Design the seal between a round 4 mm aluminium cover and the iron cheek of a robot's wrist, behind which a reducer runs in grease. The cover is 118 mm in radius, the cheek is at least as large but has a 0.5 mm chamfer round its face, and the greased room is open to 105.5 mm. Six M5 screws, evenly spaced on a Ø223 mm circle, hold the cover 1.5 mm off the face; each has about 600 N to give. Screw heads in the room reach out to 102.5 mm from the centre and stay 2 mm below the face. Coolant mist and weld spatter come from outside. The yearly need is 300.

Between neighbouring screws there are 112 mm of thin cover and nothing else to press the rubber down, so the less rubber there is, the better it seals. Filling the 12.5 mm rim would take three times the force of the ring that I choose by area alone, and over ten times where the rubber grips both faces, since so wide a band can hardly bulge. My ring is 4 mm wide, from Ø228 to Ø236, at the very edge, where it also keeps mist out of the joint. Where the cheek is no larger than the cover, its chamfer leaves 3.5 mm of that width to bear.

The screws lie inside that ring, so each gets an eye of Ø16 with a 5.5 mm hole, blended into the ring with 2 mm corners. The eyes reach in to a radius of 103.5 mm. That is 2 mm past the rim's edge, but still outside the screw heads.

NBR stands the grease. At 50 Shore A and 2 mm thickness it is soft enough to be squeezed to 1.5 mm, a quarter of its height, and to make up for a slightly bowed cover. It is cut from flat sheet.

The part in build123d (millimetres):

```python
"""Reducer cover gasket."""

from math import copysign, cos, hypot, radians, sin, tan
from typing import NamedTuple
from build123d import *

CENTRE = ((0, 0),)
LEAD_IN = 0.5  # chamfer on shaft ends, spigots and seats, and on the cut edges that a hand meets
O_RING_LEAD = (2.5, 20)  # length and angle of a bore's lead-in for an O-ring, ISO 3601-2
DRILL_CONE = 1 / tan(radians(59))  # depth of a drill's point, by its radius
METRIC = {
    3: (0.5, 2.5, 3.4, 5.5, 2.5, 6.5),
    4: (0.7, 3.3, 4.5, 7, 3, 8),
    5: (0.8, 4.2, 5.5, 8.5, 4, 10),
    6: (1, 5, 6.6, 10, 5, 11),
    8: (1.25, 6.8, 9, 13, 6, 15),
    10: (1.5, 8.5, 11, 16, 8, 18),
    12: (1.75, 10.2, 13.5, 18, 10, 20),
    16: (2, 14, 17.5, 24, 14, 26),
    20: (2.5, 17.5, 22, 30, 17, 33),
    27: (2, 25, 30, 40, 19, 43),
}
BIG_DOWEL, SMALL_DOWEL = (10, 26), (6, 18)  # as long as its two blind holes, whose cones hold it captive
BALL_WASHER = (10.5, 21, 1)  # DIN 6319 C for M10: bore, outside, rim
HOLE_CAP = (22, 3.5)  # shuts such a screw's counterbore, flush with the face


def polar(radius, angle):
    return radius * cos(radians(angle)), radius * sin(radians(angle))


def bolt_circle(d, count, first=0):
    return tuple(polar(d / 2, first + 360 * k / count) for k in range(count))


class Seat(NamedTuple):
    """A machined round recess, from top to floor along its frame's axis."""

    frame: Plane
    d: float
    top: float
    floor: float
    cored: float = 0  # diameter that is open before this cut
    mouth: float | None = None  # where a fit has its lead-in
    spots: tuple = CENTRE
    sealed: bool = False  # an O-ring passes its mouth

    @property
    def lead_in(self):
        """Width and length."""
        return (O_RING_LEAD[0] * tan(radians(O_RING_LEAD[1])), O_RING_LEAD[0]) if self.sealed else (LEAD_IN, LEAD_IN)


class Holes(NamedTuple):
    """Drilled holes, at full diameter from top to bottom; tapped, or reamed."""

    frame: Plane
    spots: tuple
    d: float
    top: float
    bottom: float
    tap: int = 0
    thread: float = 0
    reamed: bool = False
    countersunk: bool = False


class Bolts(NamedTuple):
    """A set of cap screws: heads bear at seat, threads begin at face."""

    size: int
    length: int
    spots: tuple
    seat: float
    face: float

    @property
    def way(self):
        return copysign(1, self.face - self.seat)

    def clear(self, frame=Plane.XY):
        return Holes(frame, self.spots, METRIC[self.size][2], self.seat, self.face)

    def sunk(self, top, frame=Plane.XY):
        return Seat(frame, METRIC[self.size][5], top, self.seat, spots=self.spots)

    def coned(self, top, frame):
        """Drilled counterbores, whose cones take spherical washers."""
        return Holes(frame, self.spots, HOLE_CAP[0], top, self.seat + self.way * (BALL_WASHER[2] - DRILL_CONE / 2))

    def tapped(self, frame=Plane.XY, through=None):
        pitch, drill = METRIC[self.size][:2]
        thread = self.length - abs(self.face - self.seat) + 2 * pitch
        bottom = self.face + self.way * (thread + 3 * pitch) if through is None else through
        return Holes(frame, self.spots, drill, self.face, bottom, self.size, thread)

    @property
    def dowel(self):
        return BIG_DOWEL if self.size >= 12 else SMALL_DOWEL

    def dowelled(self, side, frame=Plane.XY):
        """The hole for the joint's dowel, between its first two screws: in the tapped piece (1) or the other (-1)."""
        (d, length), middle = self.dowel, (Vector(self.spots[0]) + Vector(self.spots[1])).normalized() * hypot(*self.spots[0])
        return Holes(frame, ((middle.X, middle.Y),), d, self.face, self.face + side * self.way * length / 2, reamed=True)

    def places(self, frame):
        return [frame * Pos(*spot, self.seat) * Rot(90 + 90 * self.way, 0, 0) for spot in self.spots]


GASKET, GASKET_FITTED, GASKET_BAND, GASKET_EYE, GASKET_CORNER = 2, 1.5, 4, 16, 2
FAR_CHEEK_Y = 124
FAR_CHEEK_R = 118
COVER_THICK = 4
ROUND_COVER_BOLTS = Bolts(5, 12, bolt_circle(223, 6, 30), FAR_CHEEK_Y + GASKET_FITTED + COVER_THICK, FAR_CHEEK_Y)


def disc(frame, d, z0, z1, bore=0, spots=CENTRE, mode=Mode.ADD):
    with BuildSketch(frame.offset(z0)) as round_:
        with Locations(*spots):
            Circle(d / 2)
            if bore:
                Circle(bore / 2, mode=Mode.SUBTRACT)
    return extrude(round_.sketch, z1 - z0, dir=frame.z_dir, mode=mode)


def prism(frame, outline, z0, z1, mode=Mode.ADD, taper=0):
    return extrude(frame.offset(z0) * outline, abs(z1 - z0), dir=frame.z_dir * copysign(1, z1 - z0), taper=taper, mode=mode)


def flat_piece(outline, thick, bolts, opening=None):
    """A cover, or the gasket under it."""
    with BuildPart() as piece:
        prism(Plane.XY, outline, 0, thick)
        disc(Plane.XY, METRIC[bolts.size][2], 0, thick, spots=bolts.spots, mode=Mode.SUBTRACT)
        if opening:
            prism(Plane.XY, opening, 0, thick, Mode.SUBTRACT)
    return piece.part


outline = Circle(FAR_CHEEK_R)
bolts = ROUND_COVER_BOLTS

with BuildSketch() as opening:
    add(outline)
    offset(amount=-GASKET_BAND - GASKET_CORNER, kind=Kind.INTERSECTION)
    with Locations(*bolts.spots):
        Circle(GASKET_EYE / 2 + GASKET_CORNER, mode=Mode.SUBTRACT)
    offset(amount=GASKET_CORNER)

result = flat_piece(outline, GASKET, bolts, opening.sketch)
```
